- End support of a small linear drive: holds the motor and two guide rods, stops the carriage and bears one end of a tray.
- Datum: motor's flange face x = 0, screw axis y = 0, base z = 0.
- Motor, NEMA 17, at z = 28: pilot 22 x 2 mm, four M3 threads on a 31 mm square, 4.5 mm deep, screw 8 mm thick.
- Rods: 8 h6, at y = ±28, z = 28, ends at x = 3.6; they must not shift.
- Carriage: must stop at x = 17.6, with up to 90 N. Its nut, round the screw, then reaches x = 14.1 with a 22 mm flange and x = 12.6 with a 10.2 mm neck.
- Base: M4 threaded sleeves, 5.5 mm thick and 2 mm proud, at x = 7, y = ±55; screws from above.
- Tray: underside at z = 63, about 10 N. A bar under it, 12 mm thick, 8 deep, from y = -34 to 33.6, is drawn sideways by an M3 screw from y negative, at x = 7, z = 59.
- Leads run beyond y = ±62.
- One a year, dry.

Five neighbours meet here in one small piece, so it is printed in ABS rather than built from plates. The rod bores are then reamed, since a print alone is not round enough.

The body is a 14 mm wall, 96 mm wide. The motor sits on its back in a 22.2 mm bore. Its screws are sunk 8 mm from the front, leaving 6 mm under the heads, so M3 x 10 screws enter the motor by 4 mm and do not bottom.

The rods press into 7.95 mm seats in two 20 mm bosses; whether that fit stays tight in ABS, which creeps, is to be tested. The bosses end at 17.6 mm and serve as the carriage's stops, 45 N each. A 4 mm vent behind each rod lets air out and a pin in.

Two ears, 6 mm thick, have 5.8 mm recesses that drop over the sleeves and place the block. On top, a 68 mm saddle takes the tray's bar, with a flat seat 12 mm wide on each side, inside a 2 mm rounded edge, and the M3 screw enters through the near one.

The part in build123d (millimetres):

```python
"""Motor block. Here x is the brief's y, y is the brief's z plus 12, and z is the brief's x, out from the motor's flange."""

import math
from build123d import *

PLY = 4
FOOT = 8
DECK = FOOT + PLY  # top of the base
WALL_X = 154  # half the length of the drive's room, from its middle
EAR_H, PILOT_D, PILOT_DEEP = 6, 5.8, 2.4  # the ears drop over the base's threaded sleeves
TRAY_Z = 75
CLEAT_H = 8
SADDLE_Y = 34
MOTOR_PITCH = 31
PILOT = 22
MOTOR_HOLES = [(a * MOTOR_PITCH / 2, b * MOTOR_PITCH / 2) for a in (-1, 1) for b in (-1, 1)]
CARRIAGE_X = -81
TRAVEL = (-30, 150)  # hard stops
STAGE_X = WALL_X - 0.4  # from the drive's middle to this block's back
SCREW_Z = 40
ROD_D, ROD_L, ROD_Y = 8, 300, 28
END_W, END_T, END_SCREW_Y, BOSS_D = 96, 14, 55, 20  # this block's wall, base screws and bosses
BLOCK_L = 50
ROD_SEAT = 7.95
LEAD_IN = 0.4
LOW = (Align.CENTER, Align.CENTER, Align.MIN)
HIGH = (Align.CENTER, Align.CENTER, Align.MAX)
CLEAR = {3: 3.4, 4: 4.5}  # clearance holes
POINT = math.tan(math.radians(31))  # depth of a drill's point by its radius


def span(x0, x1, y0, y1):
    """A rectangle between two x and two y."""
    return Pos((x0 + x1) / 2, (y0 + y1) / 2) * Face.make_rect(abs(x1 - x0), abs(y1 - y0))


def block(x0, x1, y0, y1, z0, z1):
    """A box between two x, two y and two z."""
    return Solid.extrude(Pos(0, 0, z0) * span(x0, x1, y0, y1), (0, 0, z1 - z0))


def at(origin, z=(0, 0, 1), x=None):
    return Location(Plane(origin=origin, z_dir=z, x_dir=x))


def drilled(d, deep):
    """The room that a twist drill leaves, from z = 0 down."""
    outline = Wire.make_polygon([(0, 0, 0), (d / 2, 0, 0), (d / 2, 0, -deep), (0, 0, -deep - d / 2 * POINT)])
    return Solid.revolve(Face(outline), 360, Axis.Z)


def piloted(high):
    """The room for an M4 screw from z = 0 up, with a seat and a lead-in for the base's threaded sleeve."""
    r = PILOT_D / 2
    outline = Wire.make_polygon([(x, 0, z) for x, z in ((0, 0), (r + LEAD_IN, 0), (r, LEAD_IN), (r, PILOT_DEEP), (CLEAR[4] / 2, PILOT_DEEP + 0.6), (CLEAR[4] / 2, high), (0, high))])
    return Solid.revolve(Face(outline), 360, Axis.Z)


def end_block(reach, seat, seat_deep, near):
    """Holds the rods and bears the tray; its bosses, out to z = reach, stop the carriage. near: the sign of x on the tray screw's side."""
    with BuildPart() as end:
        add(block(-END_W / 2, END_W / 2, DECK, TRAY_Z, 0, END_T))
        fillet(end.edges().filter_by(Axis.Z).group_by(Axis.Y)[-1], 2)
        add(block(-END_SCREW_Y - 6, END_SCREW_Y + 6, DECK, DECK + EAR_H, 0, END_T))
        with BuildSketch():
            with Locations((0, TRAY_Z)):
                RectangleRounded(2 * SADDLE_Y, 26, 4)  # the saddle, between the tray's two seats
            with Locations((0, DECK)):
                RectangleRounded(2 * ROD_Y + BOSS_D, 14, 3)  # between the two feet
        extrude(amount=END_T, mode=Mode.SUBTRACT)
        with Locations((-ROD_Y, SCREW_Z, 0), (ROD_Y, SCREW_Z, 0)):
            Cylinder(BOSS_D / 2, reach, align=LOW)
        with Locations((-ROD_Y, SCREW_Z, reach), (ROD_Y, SCREW_Z, reach)):
            add(drilled(seat, seat_deep), mode=Mode.SUBTRACT)
            Cone(ROD_D / 2 - 0.5, ROD_D / 2 + 0.5, 1, align=HIGH, mode=Mode.SUBTRACT)
            Hole(ROD_D / 4, reach)  # vent, and a way to push the rod out
        with Locations(*[at((x, DECK, END_T / 2), (0, 1, 0)) for x in (-END_SCREW_Y, END_SCREW_Y)]):
            add(piloted(EAR_H), mode=Mode.SUBTRACT)
        with Locations(at((near * END_W / 2, TRAY_Z - CLEAT_H / 2, END_T / 2), (near, 0, 0))):
            Hole(CLEAR[3] / 2, END_W / 2 - SADDLE_Y)
    return end.part


MOTOR_REACH = STAGE_X + CARRIAGE_X + TRAVEL[0] - BLOCK_L / 2
MOTOR_SEATS = (MOTOR_REACH, ROD_SEAT, MOTOR_REACH - STAGE_X + ROD_L / 2 - 0.3)  # the rod's chamfer seats in the drill's cone

with BuildPart() as end:
    add(end_block(*MOTOR_SEATS, -1))
    with Locations((0, SCREW_Z, END_T)):
        Hole(PILOT / 2 + 0.1, END_T)  # NEMA 17 pilot
        with Locations(*MOTOR_HOLES):
            CounterBoreHole(CLEAR[3] / 2, 3.1, END_T - 6, END_T)

result = end.part
```
